At launch our drone accelerates at up to 16 g, briefly half as much again, and its 1.18 kg soft-cased battery is thrown back against a bulkhead. Put something between them that the cells can lean on.

Heights are from the belly line, widths from the centre plane. The bulkhead is flat plywood, with a 26 mm hole on the centre plane, 51 mm up. The battery's rear face is 76 mm wide and spans 34 to 99 mm high. The battery's floor ends at 34 mm; a tray begins at 103 mm. Two M3 screw heads, 5.7 mm across and 1.7 mm high, stand on the bulkhead at 28 mm either side, 86 mm up. They must never touch the cells. Two more sit at 26 mm, below the battery. A rubber-mounted part behind the bulkhead has a 20 mm stub in that hole, which comes within 0.5 mm of the bulkhead's front face, so nothing may reach back past that.

One per aircraft, 40 a year.

The push is 1.18 kg × 157 m/s² = 185 N, about 280 N at the peak. A soft pack needs that spread over a flat face, clear of anything sharp.

I use a plain plate of 6 mm birch plywood, laser-cut and glued flat to the bulkhead. It covers the lower part of the bulkhead's hole, from 38 to 54 mm up. No glue may go on there: a bead 0.5 mm thick would reach the stub and bond the rubber-mounted part to the plate. It is 72 mm wide and runs from 36 to 98 mm high, which covers nearly all of the battery's end and stays clear of floor and tray. Two 7 mm holes take the upper screw heads, which then lie more than 4 mm below the surface. The lower pair stays under the plate's edge.

A 36 x 26 mm window in the middle saves about 4 g. Some 3,500 mm² remains. The outer corners are rounded by 4 mm, but only in outline. The laser leaves the front edges of rim, window and holes square, and the pouch is pressed against all of them. So they are sanded to a 1 mm radius on the battery's side before the plate is glued in. That leaves some 3,050 mm² of flat face, and the cells see about 0.09 N/mm² at the peak.

The part in build123d (millimetres):

```python
"""Battery stop. Takes the battery's push at launch. The upper two screw heads lie sunk in it, clear of the pouch.
Drawn lying down: X runs across from the centre plane, Y up from the belly line, Z through the plate, from the battery's side to the bulkhead."""

from build123d import *

STOP_T, STOP_HALF, STOP_Z, STOP_WINDOW, STOP_HOLE = 6, 36, (36, 98), (36, 26), 7
CAMERA_AT = (300, 0, 51)
ISOLATORS = [(y, z) for y in (-28, 28) for z in (-25, 35)]
STOP_EDGE = 1  # sanded on the battery's side, where the pouch leans on rim, window and holes

with BuildPart() as stop:
    with BuildSketch():
        with Locations((0, sum(STOP_Z) / 2)):
            RectangleRounded(2 * STOP_HALF, STOP_Z[1] - STOP_Z[0], 4)
            RectangleRounded(*STOP_WINDOW, 6, mode=Mode.SUBTRACT)
        with Locations(*((y, CAMERA_AT[2] + z) for y, z in ISOLATORS if z > 0)):
            Circle(STOP_HOLE / 2, mode=Mode.SUBTRACT)
    extrude(amount=STOP_T)
    fillet(stop.faces().sort_by(Axis.Z)[0].edges(), STOP_EDGE)

result = stop.part
```
